Four control terminals sit in a row in open bays at the top of a relay case, and a finger must not reach them. Taking the case top as height 0 and the screw row's middle as the origin, the screws stand at ±5.8 and ±16.4 mm, with heads 6 mm across whose tops are 2.9 mm down when tight; slack screws must stay in and still take a screwdriver. They are M3.5 cross-head screws, each with a captive clamp plate 6.4 x 7 mm under its head. The bays run from 1.5 to 10.2 and 12.2 to 20.6 mm either side, and wires up to 2.5 mm² enter from the rear above plates 6.8 mm down. A 3 mm middle partition rises 1 mm above the top, thickens below it to 3.2 mm at the front, and has notches in both sides, 3.6 to 5.3 mm down. Low ridges at ±20.7 to 22.1 mm stand 0.8 mm high, and another housing begins 4.6 mm in front of the row, with a sealing eye at +8.8 mm, 2.4 mm up, whose wire needs room behind it. Circuits are at mains voltage, and 200,000 covers are needed yearly.

A single 1.7 mm plate covers all four bays, with a hole over each screw. The holes are 6.5 mm across. Ribs that narrowed them to 5.7 mm would hold the 6 mm head in, but a screwdriver could not pass either: an M3.5 cross screw takes a No. 2 driver, whose 6 mm blade would be 0.3 mm too thick. The plain 6.5 mm hole passes the blade, and the captive clamp plate, too big for the hole, keeps the screw in. A screw backed right out stands 5.5 - 2.9 - 1.7 = 0.9 mm above the plate, or 1.3 mm with the clamp plate's play on its neck, where a finger would touch it. A collar 3.5 mm high and 0.8 mm thick therefore stands on the plate round each hole. It keeps that head at least 2.2 mm deep, while a fingertip of 4 mm radius dips only 1.7 mm into a 6.5 mm hole. Straight behind the sealing eye, the wire has 1.9 mm before it meets a collar, whose round wall turns it aside. A tight head has 5.5 mm to rise before its clamp plate meets the cover, more than a 2.5 mm² wire needs.

At the rear, skirts hang 4 mm into the bays and lower the wire mouths against a finger. The plate's ends sit over the case's ridges, which locate it.

Two legs straddle the middle partition and snap into its notches. There is room for only 3.85 mm of leg above the barb. At 0.86 mm thick and up to 0.45 mm of bending, at the partition's thicker front, the strain is 1.5 x 0.86 x 0.45 / 3.85² = 3.9%. That rules out glass-filled nylon, so the part is unfilled PA6 V0. The slot between the legs lets the mould reach the barbs without a slide.

Whole legs could not spring past tight screws. The heads at ±5.8 mm would stand 0.36 mm from the legs' tips, which swing out over 0.6 mm as the barbs pass. Each leg therefore has a 4 mm gap opposite the screw. The gap's edges pass the head with about 0.4 mm to spare, so the cover goes on with the screws tight.

CAD program (FreeCAD, mm):

```python
"""Aux shroud. The case top lies at z = 96.3 and the screw row at y = 25.6; +y is the rear."""

from math import radians, tan

import FreeCAD as App
import Part
from FreeCAD import Vector

DRAFT = 0.5
SIDES = (1, -1)
TOP = 96.3
DECK = 97.3
AUX_X = {98: 16.4, 97: 5.8, 95: -5.8, 96: -16.4}
AUX_Y = 25.6
AUX_BAYS = ((1.5, 10.2), (12.2, 20.6))
EYE_X = 8.8
COLLAR_TOP = 101.5

ORIGIN = Vector(0, 0, 0)
X_AXIS = Vector(1, 0, 0)


def block(x0, x1, y0, y1, z0=TOP, z1=98):
    return Part.makeBox(x1 - x0, y1 - y0, z1 - z0, Vector(x0, y0, z0))


def prism(points, way):
    """Extrudes a closed outline along a vector."""
    return Part.Face(Part.makePolygon(points + points[:1])).extrude(way)


def leg(x0, x1, y0, y1, end):
    """A leg from TOP down to end, with all four walls drafted."""
    x0, x1 = sorted((x0, x1))
    height = TOP - end
    inset = height * tan(radians(DRAFT))
    # a wedge narrows along its y axis, which is then turned to point down
    wedge = Part.makeWedge(x0, 0, y0, y0 + inset, x0 + inset,
                           x1, height, y1, y1 - inset, x1 - inset)
    return wedge.rotated(ORIGIN, X_AXIS, -90).translated(Vector(0, 0, TOP))


plate = block(-22.5, 22.5, 21.05, 31.5)
plate = plate.makeFillet(0.3, [e for e in plate.Edges if e.BoundBox.ZLength > 1])

# collars keep a finger from the head of a slack screw
rise = COLLAR_TOP - 98
plate = plate.multiFuse([Part.makeCone(4.05, 4.05 - rise * tan(radians(DRAFT)), rise, Vector(x, AUX_Y, 98))
                         for x in AUX_X.values()])

# one side's cuts, then their mirror images
cuts = [
    block(10.05, 12.35, 30, 32),
    block(20.45, 23, 30, 32),
    prism([Vector(20.6, y, z) for y, z in
           ((23.3, TOP), (23.65, TOP + 0.85), (26.55, TOP + 0.85), (28.45, TOP))],
          Vector(23 - 20.6, 0, 0)),
]
cuts += [c.mirror(ORIGIN, X_AXIS) for c in cuts]

cuts.append(block(-1.6, 1.6, 20, 29.5))
cuts.append(Part.makeCylinder(2.6 / 2, 98 - (DECK - 0.1), Vector(EYE_X, 21, DECK - 0.1)))

legs = []
for s in SIDES:
    for x0, x1 in AUX_BAYS:
        legs.append(leg(s * (x0 + 0.15), s * (x1 - 0.15), 30.4, 31.5, 92.3))
# legs that snap on the middle partition, each with a gap to spring past a tight screw
for y0, y1 in ((22, AUX_Y - 2), (AUX_Y + 2, 29)):
    legs += [leg(s * 1.62, s * 2.48, y0, y1, 91.2) for s in SIDES]
    snap = prism([Vector(x, y0 + 0.1, z) for x, z in
                  ((2, 92.45), (1.15, 92.45), (1.15, 92.2), (1.7, 91.2), (2, 91.2))],
                 Vector(0, y1 - y0 - 0.2, 0))
    legs += [snap, snap.mirror(ORIGIN, X_AXIS)]

# the holes pass a screwdriver, but not the screws' clamp plates
cuts += [Part.makeCylinder(6.5 / 2, COLLAR_TOP - TOP, Vector(x, AUX_Y, TOP)) for x in AUX_X.values()]

for c in cuts:
    plate = plate.cut(c)

result = plate.multiFuse(legs).removeSplitter()
Part.show(result)
```
